- Drives the starboard side of a pool robot. Ahead, it turns anticlockwise seen from astern, and it also runs in reverse to steer.
- Target: about 1.5 N at 1,300 rpm, for a robot that moves at 0.3 m/s. The motor gives 0.015 N m continuously and 0.04 N m at stall.
- Shaft: 4.96 mm across, 4.58 mm over a flat on its last 8 mm, tapped M2.5 in its end. The end stands 21 mm aft of the motor pod's mouth.
- Screw heads on the pod reach 4.9 mm aft of that mouth.
- A tunnel with a 66 mm bore surrounds the propeller, from 5 to 32 mm aft.
- Chlorinated water, twigs, an occasional finger.
- 20,000 a year.

A 60 mm diameter leaves 3 mm to the tunnel. With 36 mm of pitch the blades advance 0.78 m/s at 1,300 rpm, well above the hull's 0.3 m/s, so they still push at full speed. The thrust needs a tank test.

There are three left-handed blades with broad, rounded outlines. Along the axis they are about 2.8 mm thick at the hub and 1.2 mm at the tip. I mould it in PA6-GF30, because the glass keeps such thin blades stiff when a twig stalls them.

The hub is 12 mm across and runs from 5.5 to 23.5 mm aft. The blades start further aft, clear of the pod's screw heads. Its bore has a matching flat over the shaft's last 7.6 mm, which carries the torque. Ahead of that it is round and slightly wider, so it slides on easily. The closed end is 2.5 mm thick, with a 2.7 mm hole for the M2.5 screw.

The model, in CadQuery:

```python
"""Starboard propeller."""

import math
import cadquery as cq

WALL = 2.5
DRAFT = 1
SHAFT_D = 5
SHAFT_FLAT = 0.4
PROP_D = 60
PROP_PITCH = 36
PROP_HUB = 12
PROP_SEAT = 21
PROP_FLAT_L = 8


def tan(degrees):
    return math.tan(math.radians(degrees))


def flatted(d, flat, start, end):
    """A round along z with a flat of that depth on its +x side."""
    side = cq.Workplane(origin=(d / 2 - flat, 0, start - 1)).box(d, 2 * d, end - start + 2, centered=(False, True, False))
    return cq.Workplane(origin=(0, 0, start)).circle(d / 2).extrude(end - start).cut(side)


BLADE_Z = PROP_SEAT - 7


def helicoid(section, sweep):
    """The section (radius, height) screwed at the propeller's pitch through sweep degrees."""
    angles = [sweep * (k / 8 - 0.5) for k in range(9)]
    wire = cq.Wire.makePolygon([cq.Vector(x, 0, z) for x, z in section], close=True)
    wires = [wire.moved(cq.Location((0, 0, BLADE_Z + PROP_PITCH * a / 360), (0, 0, 1), a)) for a in angles]
    return cq.Workplane(obj=cq.Solid.makeLoft(wires))


def make_port_propeller():
    r, end = PROP_D / 2, PROP_SEAT + WALL

    blade_outline = (
        cq.Workplane()
        .polyline([(4.6, -2.6), (23, -19), (r + 2.6, 0), (23, 19), (4.6, 2.6)])
        .close()
        .extrude(30)
        .edges("|Z").edges(">X").fillet(21.7653)
        .edges("|Z").edges("<Y or >Y").fillet(7.2551)
    )
    blade = helicoid([(4, -1.45), (r + 2, -0.55), (r + 2, 0.55), (4, 1.45)], 110).intersect(blade_outline)

    propeller = (
        cq.Workplane("XZ")
        .polyline([(0, 5.5), (PROP_HUB / 2 - 0.15, 5.5), (PROP_HUB / 2, BLADE_Z), (PROP_HUB / 2 - 0.17, end), (0, end)])
        .close()
        .revolve(360, (0, 0), (0, 1))
        .faces(">Z").edges().fillet(1.5)
    )
    for angle in (0, 120, 240):
        propeller = propeller.union(blade.rotate((0, 0, 0), (0, 0, 1), angle))

    relief_top = PROP_SEAT - PROP_FLAT_L + 0.4
    relief_l = relief_top - 5
    relief_r = (SHAFT_D + 0.1) / 2
    relief = cq.Solid.makeCone(
        relief_r + relief_l * tan(DRAFT), relief_r, relief_l, cq.Vector(0, 0, 5), cq.Vector(0, 0, 1)
    )
    screw_hole = cq.Workplane(origin=(0, 0, PROP_SEAT)).circle(2.7 / 2).extrude(WALL)

    return (
        propeller
        .cut(flatted(SHAFT_D + 0.04, SHAFT_FLAT, 5, PROP_SEAT))
        .cut(cq.Workplane(obj=relief))
        .cut(screw_hole)
    )


result = make_port_propeller().mirror("XZ")
```
